In each of the two wheel drives of a robot vacuum, this gear takes power from the motor's pinion and hands it on at a lower speed, turning on a fixed 2 mm steel pin in a greased, closed housing whose floor is at z = 2.0 mm and whose cover is at z = 12.0 mm. The motor's nylon pinion (module 0.5, 12 teeth, profile shift +0.3, z = 2.3 to 6.1) is 14.0 mm away and turns at 4,800 rpm, and the next nylon wheel (module 0.6, 48 teeth, shift -0.3, z = 7.3 to 10.7) is 18.0 mm away on the other side. The first step has to be 3.67 to 1, the peak torque passed on is 0.03 N m, and 60,000 gears a year are needed.

Two meshes on one pin call for a compound gear. Both mates are nylon, so this one is acetal, which runs on nylon with less wear than on itself. It is moulded in one piece, so the two toothed rings can't slip on each other.

The ratio gives the large ring 44 teeth of module 0.5. Its shift of -0.3 cancels the pinion's at the 14 mm spacing. The small ring has 12 teeth of module 0.6. Unshifted, so few teeth would be undercut at the root, and +0.3 prevents it.

At peak the small ring carries 0.03 / 0.0036 = 8 N, about 14 MPa in a tooth. It is 5.4 mm wide and overlaps the next wheel on both sides, so end play costs hardly any contact.

The hub runs nearly from floor to cover and locates the gear. It has 0.15 mm of play at the floor and 0.4 mm at the cover, where the gate leaves its scar. The bore is 2.1 mm.

The part in CadQuery (millimetres):

```python
"""First gear."""

from math import acos, cos, degrees, pi, radians, sin, tan
import cadquery as cq

THIN = 2.0
GATE_ROOM = 0.4  # end play at that end of a gear's hub which bears the gate's scar
WHEEL_STAGES = [(0.5, 12, 44), (0.6, 12, 48), (0.7, 12, 46)]  # module, pinion, wheel
SHIFT = 0.3  # on pinions of 12 teeth, and taken off their wheels
ARM_DEPTH = 12
PIN_D = 2


def polar(r, angle):
    return (r * cos(radians(angle)), r * sin(radians(angle)))


def disc(d, z=0):
    return cq.Workplane("XY", origin=(0, 0, z)).circle(d / 2)


def teeth(module, count, z, shift=0, gap_first=False):
    """Involute teeth of 20 degrees with backlash for mouldings; a tooth, or a gap, points along +x."""
    pitch_r, pressure = module * count / 2, radians(20)
    base_r, tip_r, root_r = pitch_r * cos(pressure), pitch_r + module * (1 + shift), pitch_r - module * (1.25 - shift)
    start_r = max(base_r, root_r)

    def half(r):
        roll = acos(min(1, base_r / r))
        return degrees((pi / 2 + 2 * shift * tan(pressure) - 0.1) / count + tan(pressure) - pressure - tan(roll) + roll)

    flank = (start_r, (start_r + tip_r) / 2, tip_r)
    outline = cq.Workplane("XY", origin=(0, 0, z))
    for k in range(count):
        a = (k + 0.5 * gap_first) * 360 / count
        rise, fall = ([polar(r, a + s * half(r)) for r in flank] for s in (-1, 1))
        outline = outline.moveTo(*rise[0]) if k == 0 else outline.lineTo(*rise[0])
        outline = outline.threePointArc(rise[1], rise[2]).lineTo(*fall[2]).threePointArc(fall[1], fall[0])
        if root_r < start_r:
            b = a + 360 / count - half(start_r)
            outline = outline.lineTo(*polar(root_r, a + half(start_r))).lineTo(*polar(root_r, b))
    return outline.close()


(m1, _, wheel), (m2, pinion, _) = WHEEL_STAGES[:2]
result = (
    teeth(m1, wheel, 2.7, -SHIFT, True).extrude(3)
    .union(teeth(m2, pinion, 5.7, SHIFT).extrude(5.4))
    .union(disc(4.6, THIN + 0.15).extrude(ARM_DEPTH - GATE_ROOM - THIN - 0.15))
    .cut(disc(PIN_D + 0.1).extrude(ARM_DEPTH))
)
```
